A 44 g battery, 38 x 30 x 20 mm or up to 1 mm less each way, must slide in from +x and stay put on a small quadcopter's deck (z = 0, on a 0.2 mm film, centred on the upright axis), though a bump pushes it with 6 N. The deck has 2.2 mm holes at (±9, -22.4) and (±11, 21.5), with a ring to be fixed underneath at the same points. A lamp board rests at z = 32 with M2 holes at (0, 12.8) and (±11, -12.8). The mated XT30 pair, 10.2 x 5.2 mm in section, is parked behind the pack at +y, its two 1.6 mm wires rising through a window at (0, 23.2), and a 10 x 12 mm stick-on antenna needs a place at -y. A hood encloses all this at radius 29 mm at z = 4, 27.8 at z = 18 and 25.2 at z = 33. Packs change every flight, by hand; 5,000 a year.

The latch bends at every flight, so I mould the whole holder in polycarbonate. A tunnel with 1.1 mm walls and a 1.2 mm roof guides the pack. A hollow in the roof takes a foam pad, which makes up for smaller packs.

The latch is a tongue of the roof, 1.8 mm thick, whose hook reaches 2.5 mm below the top of the largest pack. Lifting it clear over 23 mm strains it 3 × 1.8 × 2.5 / (2 × 23²) = 1.3%. Its holding face is nearly upright, so a push of 6 N hardly lifts it.

Four ears take screws through the deck into the ring. Three posts, 4 mm thick, rise to z = 32 and are drilled and tapped M2. On the +y wall, two ribs and two hooks hold the XT30 pair, and a comb grips its wires away from the window's edges. A thin fin at -y, 11 x 16 mm, carries the antenna.

The model, in FreeCAD:

```python
"""Cradle."""

import FreeCAD as App
import Part
from FreeCAD import Vector
import math

DRAFT = 0.6
M2 = 2
M2_CLEAR = 2.2
XT30_Y, XT30_WINDOW = 23.2, (11.2, 6)  # passes the battery's socket on its pigtail
BODY_SCREWS = [(-9, -22.4), (-11, 21.5), (9, -22.4), (11, 21.5)]  # unequal pairs clock the ring under the deck and the cradle
XT30 = (10.2, 5.2, 10.5)
BATTERY = (38, 30, 20)  # largest sizes; a pack may be 1 less each way
LINER_T = 0.2
BATTERY_TOP = LINER_T + BATTERY[2]
CRADLE_T, CRADLE_WALL, CRADLE_FRONT, BATTERY_PLAY = 1.2, 1.1, 14.2, 0.2
FOAM = (8, 20, 5)
FOAM_X = -13
FOAM_GAP = 3.5
ROOF_Z = BATTERY_TOP + 0.6
EAR_W = 6.4
BACK_ARCH, BACK_ARCH_Y = (10, 17), 7.5
SIDE_ARCH_H, SIDE_ARCHES = 16, ((-16.6, 4.4, 1), (-16.3, 5, -1), (-3.4, 4.4, -1), (3.4, 4.4, -1))  # middle, width and side
CLIP_Y, CLIP_X, CLIP_W, CLIP_T, CLIP_CATCH = 20.4, 6.1, 3, 1, 0.4  # the mated XT30 lies on two ribs, under two hooks
COMB_SLOT, COMB_T, COMB_H, COMB_Y = 1.4, 1.2, 3, (22.4, 23.8)  # pinches the pigtail's two wires, and keeps them off the edges of the deck's window
LATCH_W, LATCH_T, LATCH_ROOT, LATCH_SLIT = 16, 1.8, -4, 1.2
LATCH_CATCH, LATCH_HOOK_W, LATCH_NOSE = 2.5, 10, 6
POSTS, POST_D, POST_TOP = [(0, 12.8), (-11, -12.8), (11, -12.8)], 4, 32
M2_TAP_DRILL, POST_THREAD, POST_LEAD_IN = 1.6, 7, 2.6
FIN_Y, FIN_T, FIN_W, FIN_H = -23.5, 1.4, 11, 16


def outline(points, travel):
    """A flat face through corner points, extruded."""
    return Part.Face(Part.makePolygon([*points, points[0]])).extrude(travel)


def slot(start, end, width, height):
    """An upright block with round ends centred on start and end."""
    along = (end - start).normalize() * (width / 2)
    across = Vector(-along.y, along.x, 0)
    curves = [
        Part.LineSegment(start - across, end - across),
        Part.Arc(end - across, end + along, end + across),
        Part.LineSegment(end + across, start + across),
        Part.Arc(start + across, start - along, start - across),
    ]
    return Part.Face(Part.Wire([curve.toShape() for curve in curves])).extrude(Vector(0, 0, height))


TUNNEL_BACK, TUNNEL_Y = -BATTERY[0] / 2 - 2 * BATTERY_PLAY, BATTERY[1] / 2 + BATTERY_PLAY
ROOF_TOP = ROOF_Z + CRADLE_T
FOAM_SEAT_Z = BATTERY_TOP + FOAM_GAP
CLIP_BACK, CLIP_FRONT, CLIP_FLOOR = CLIP_Y - XT30[1] / 2, CLIP_Y + XT30[1] / 2, ROOF_Z - XT30[0]
CLIP_TIP = CLIP_FRONT + 4 * CLIP_CATCH
COMB_X = (COMB_SLOT + COMB_T) / 2
LEAN = math.tan(math.radians(DRAFT))


def drafted(x0, x1, y0, y1, z0, z1, lean=LEAN):
    """A block with these sizes at z0 that narrows toward z1."""
    (low, a), (high, b) = sorted([(z0, 0), (z1, lean * abs(z1 - z0))])
    # a wedge narrows along its y, which is then turned up to z
    wedge = Part.makeWedge(x0 + a, low, -y1 + a, -y1 + b, x0 + b,
                           x1 - a, high, -y0 - a, -y0 - b, x1 - b)
    return wedge.rotated(Vector(0, 0, 0), Vector(1, 0, 0), 90)


def foam_seat(wall=0):
    """The hollow in the roof that takes the foam; with a wall, the hump round it."""
    x, y = (size / 2 + 0.3 + wall for size in FOAM[:2])
    return drafted(FOAM_X - x, FOAM_X + x, -y, y, FOAM_SEAT_Z + wall, ROOF_Z, -LEAN)


def cradle_tunnel():
    """The battery's room, with the foam's seat, arches in the sides and two beside the back stop."""
    reach = TUNNEL_Y + CRADLE_T + 0.5
    arches = [drafted(x - width / 2, x + width / 2, min(0, side * reach), max(0, side * reach), SIDE_ARCH_H, -1, -LEAN) for x, width, side in SIDE_ARCHES]
    arches += [drafted(2 * TUNNEL_BACK, 0, y - BACK_ARCH[0] / 2, y + BACK_ARCH[0] / 2, BACK_ARCH[1], -1, -LEAN) for y in (BACK_ARCH_Y, -BACK_ARCH_Y)]
    return drafted(TUNNEL_BACK, 2 * CRADLE_FRONT, -TUNNEL_Y, TUNNEL_Y, ROOF_Z, -1, -LEAN).multiFuse([foam_seat(), *arches])


def plug_clip():
    """On the cradle's rear wall: two ribs and two hooks between which the mated XT30 is parked, and the comb for its pigtail."""
    wall, half = TUNNEL_Y + CRADLE_T / 2, 2 * COMB_X + COMB_T / 2
    profile = [(wall, ROOF_Z), (CLIP_FRONT, ROOF_Z), (CLIP_FRONT + CLIP_CATCH / 2, ROOF_Z - CLIP_CATCH), (CLIP_FRONT + 1.5 * CLIP_CATCH, ROOF_Z - CLIP_CATCH),
               (CLIP_TIP, ROOF_Z + 0.2), (CLIP_TIP, ROOF_Z + CLIP_T), (wall, ROOF_Z + CLIP_T)]
    hook = outline([Vector(-CLIP_W / 2, y, z) for y, z in profile], Vector(CLIP_W, 0, 0))
    clip = drafted(-half, half, CLIP_Y, XT30_Y + XT30_WINDOW[1] / 2, 0, COMB_H)
    for x, y in zip((-COMB_X, COMB_X), COMB_Y):
        clip = clip.cut(slot(Vector(x, y, 0), Vector(x, y + XT30_WINDOW[1] - COMB_SLOT, 0), COMB_SLOT, COMB_H))
    parts = []
    for x in (-2 * COMB_X, 2 * COMB_X):
        top = COMB_T / 2 - LEAN * CLIP_FLOOR
        parts.append(drafted(x - COMB_T / 2, x + COMB_T / 2, wall, CLIP_Y + 1, 0, CLIP_FLOOR))
        parts.append(drafted(x - top, x + top, wall, CLIP_BACK, CLIP_FLOOR, ROOF_Z - 2))
    for x in (-CLIP_X, CLIP_X):
        parts.append(hook.translated(Vector(x, 0, 0)))
    return clip.multiFuse(parts)


def latch_pocket():
    """Cores the latch's hook out from above, so that its ramp stays smooth for the pouch."""
    start, inside, top, catch = BATTERY[0] / 2, LATCH_HOOK_W / 2 - CRADLE_T, ROOF_Z + LATCH_T, BATTERY_TOP - LATCH_CATCH
    end = start + LATCH_NOSE
    profile = [(start, top), (start, catch + CRADLE_T), (end, ROOF_Z + CRADLE_T), (end, top)]
    floor = outline([Vector(x, -inside, z) for x, z in profile], Vector(0, 2 * inside, 0))
    return drafted(start + CRADLE_T, end - CRADLE_T, -inside, inside, top, catch).common(floor)


side, back, hook = TUNNEL_Y + CRADLE_WALL + LEAN * ROOF_TOP, TUNNEL_BACK - CRADLE_WALL - LEAN * ROOF_TOP, BATTERY[0] / 2
catch = BATTERY_TOP - LATCH_CATCH

cradle = drafted(back, CRADLE_FRONT, -side, side, 0, ROOF_TOP)
# the roof's edges, all but the front one
cradle = cradle.makeFillet(0.8, [e for e in cradle.Edges if e.CenterOfMass.z > ROOF_TOP - 0.01 and e.CenterOfMass.x < CRADLE_FRONT - 1])
parts = [foam_seat(CRADLE_T)]
for x, y in BODY_SCREWS:  # ears
    parts.append(slot(Vector(x, y, 0), Vector(x, y - math.copysign(EAR_W, y), 0), EAR_W - 0.6, CRADLE_T))
parts.append(drafted(-FIN_W / 2, FIN_W / 2, FIN_Y - FIN_T, FIN_Y, 0, FIN_H))  # antenna fin and its web
parts.append(drafted(-CRADLE_T / 2, CRADLE_T / 2, FIN_Y - 0.7, -TUNNEL_Y, 0, FIN_H / 2))
parts.append(plug_clip())
cradle = cradle.multiFuse(parts).removeSplitter()
cradle = cradle.cut(cradle_tunnel())

# the latch's tongue grows out of the foam's hump and narrows to its hook
root, end = FOAM_X + FOAM[0] / 2 + CRADLE_T, hook + LATCH_NOSE
half = [(root, LATCH_W / 2), (CRADLE_FRONT, LATCH_W / 2), (hook, LATCH_HOOK_W / 2), (end, LATCH_HOOK_W / 2)]
tongue = outline([Vector(x, -y, ROOF_Z) for x, y in half] + [Vector(x, y, ROOF_Z) for x, y in half[::-1]], Vector(0, 0, LATCH_T))
cradle = cradle.fuse(tongue).removeSplitter()
for y in (1, -1):  # slits beside the latch, round at its root
    y *= (LATCH_W + LATCH_SLIT) / 2
    cradle = cradle.cut(slot(Vector(LATCH_ROOT + LATCH_SLIT / 2, y, ROOF_Z), Vector(2 * CRADLE_FRONT, y, ROOF_Z), LATCH_SLIT, 2 * CRADLE_T))
profile = [(hook, ROOF_Z), (hook + 0.03, catch), (hook + 0.8, catch), (end, ROOF_Z)]
ramp = outline([Vector(x, -LATCH_HOOK_W / 2, z) for x, z in profile], Vector(0, LATCH_HOOK_W, 0))
cradle = cradle.fuse(ramp).removeSplitter()  # lifted too far, it stops on the lamp board
cradle = cradle.cut(latch_pocket())

for x, y in POSTS:  # posts of the lamp board, tapped M2 for nylon screws
    lead_in = (POST_LEAD_IN - M2) / 2 + 0.1
    cradle = cradle.fuse(Part.makeCone(POST_D / 2 + 0.1, POST_D / 2 - 0.1, POST_TOP - ROOF_TOP, Vector(x, y, ROOF_TOP)))
    cradle = cradle.cut(Part.makeCylinder(M2_TAP_DRILL / 2, POST_TOP - ROOF_Z, Vector(x, y, ROOF_Z)))
    cradle = cradle.cut(Part.makeCylinder(M2 / 2, POST_THREAD, Vector(x, y, POST_TOP - POST_THREAD)))
    cradle = cradle.cut(Part.makeCone(M2 / 2 - 0.1, POST_LEAD_IN / 2, lead_in, Vector(x, y, POST_TOP - lead_in)))
for x, y in BODY_SCREWS:
    cradle = cradle.cut(Part.makeCylinder(M2_CLEAR / 2, CRADLE_T, Vector(x, y, 0)))

result = cradle.removeSplitter()
Part.show(result)
```
